A survey boat carries two upright rod antennas, each screwed by hand onto an N socket that must stand 91 mm above the deck. The socket has a 5/8-24 neck with a flat 5.7 mm from its axis and the corners beside it rounded to 3 mm, a flange 20 mm across and 2 mm thick, and a ring nut of 19.5 mm diameter below; the rod's ferrule is 22 mm in diameter. On deck there are a 15 mm cable hole and four blind M3 threads on a 45 mm circle. A careless hand may pull 20 N at the rod's tip, 650 mm up. Rain and spray must reach neither the socket nor the hull, and 120 bases are needed a year.

Almost everything here is round, so I turn it from black acetal rod, which takes up little water, stands the sun and needs no paint. The mill then adds the foot's groove and holes and the socket's seat.

The socket sits on a 6 mm web in a D-shaped hole, so it can't turn when the rod is screwed on. Its nut is tightened from below through a 21 mm bore, which also carries the cable. Above the web, a 22.4 mm bore shrouds the ferrule for 22 mm. An O-ring near the mouth is squeezed from 2 to 1.6 mm on the ferrule and keeps rain out; another, in the foot, seals the deck.

The neck above the 9 mm flange is the thinnest place, 30 mm outside and 21 inside. A 20 N pull 641 mm higher makes 12.8 N m, or 6.4 MPa. The 54 mm flange keeps the pull on a foot screw to about 165 N at worst.

The part in build123d (millimetres):

```python
"""Antenna base."""

import math
from build123d import *

CUTTER_R = 3  # corners beside the neck's flat; the D-hole's are larger by the play
MAST_H = 115
MAST_FLANGE, MAST_FLANGE_T, MAST_PCD = 54, 9, 45
MAST_PROFILE = [(15, MAST_FLANGE_T), (15, 16), (18.5, 58), (18.5, 78), (17.5, MAST_H - 1)]
MAST_SOCKET, MAST_SOCKET_DEPTH = 22.4, 24
FERRULE_GROOVE = (25.2, 4, 6.7)
N_THREAD = 15.875
N_FLAT = 5.7
N_PLAY = 0.1
N_WEB = 6
MAST_BORE = 21
MAST_SEAL, SEAL_GROOVE = (26, 2), (2.7, 1.55)  # O-ring under the base; width and depth of a groove for its cord
CLEAR = {2: 2.2, 2.9: 3.2, 3: 3.4, 3.5: 4, 4: 4.5, 6: 6.6}
LOW = (Align.CENTER, Align.CENTER, Align.MIN)
UP = (0, 0, 1)
DOWN = (0, 0, -1)


def turned(*profile, mode=Mode.ADD):
    """Revolves (radius, z) corners about z."""
    with BuildSketch(Plane.XZ) as half:
        Polygon(*profile, align=None)
    revolve(half.sketch, axis=Axis.Z, mode=mode)


def post(at, along, d, length, mode=Mode.ADD):
    with Locations(Plane(at, z_dir=along)):
        Cylinder(d / 2, length, align=LOW, mode=mode)


def bore(at, along, d, depth, point=False, lead=0):
    """A hole from a point on the surface; it may end in a drill's point, and begin with a lead-in."""
    post(at, along, d, depth, Mode.SUBTRACT)
    if point:
        with Locations(Plane(at, z_dir=along).offset(depth)):
            Cone(d / 2, 0, 0.3 * d, align=LOW, mode=Mode.SUBTRACT)
    if lead:
        with Locations(Plane(at, z_dir=along)):
            Cone(d / 2 + lead, d / 2, lead, align=LOW, mode=Mode.SUBTRACT)


def seal_groove(ring, z):
    """A groove in the face at z for an O-ring (bore, cord)."""
    width, depth = SEAL_GROOVE
    with BuildSketch(Plane.XY.offset(z)) as groove:
        Circle((sum(ring) + width) / 2)
        Circle((sum(ring) - width) / 2, mode=Mode.SUBTRACT)
    extrude(groove.sketch, amount=depth, both=True, mode=Mode.SUBTRACT)


def circle_of(pcd, count, start=0):
    return [(pcd / 2 * math.cos(a), pcd / 2 * math.sin(a)) for k in range(count) for a in [math.radians(start + 360 * k / count)]]


MAST_SEAT = MAST_H - MAST_SOCKET_DEPTH


def d_section(play=0):
    with BuildSketch() as neck:
        Circle(N_THREAD / 2 + play)
        with Locations((N_FLAT + play, 0)):
            Rectangle(N_THREAD, 2 * N_THREAD, align=(Align.MIN, Align.CENTER), mode=Mode.SUBTRACT)
        fillet(neck.vertices().group_by(Axis.X)[-1], CUTTER_R + play)
    return neck.sketch


r, socket = MAST_FLANGE / 2, MAST_SOCKET / 2
with BuildPart() as base:
    turned((MAST_BORE / 2, 0), (r, 0), (r, MAST_FLANGE_T - 1), (r - 1, MAST_FLANGE_T), *MAST_PROFILE, (MAST_PROFILE[-1][0] - 1, MAST_H), (socket + 0.5, MAST_H), (socket, MAST_H - 0.5),
           (socket, MAST_SEAT), (0, MAST_SEAT), (0, MAST_SEAT - N_WEB), (MAST_BORE / 2, MAST_SEAT - N_WEB))
    extrude(d_section(N_PLAY), amount=MAST_SEAT, mode=Mode.SUBTRACT)
    seal_groove(MAST_SEAL, 0)
    root, start, end = FERRULE_GROOVE
    bore((0, 0, MAST_H - start), DOWN, root, end - start)
    for x, y in circle_of(MAST_PCD, 4, 45):
        bore((x, y, 0), UP, CLEAR[3], MAST_FLANGE_T)

result = base.part
```
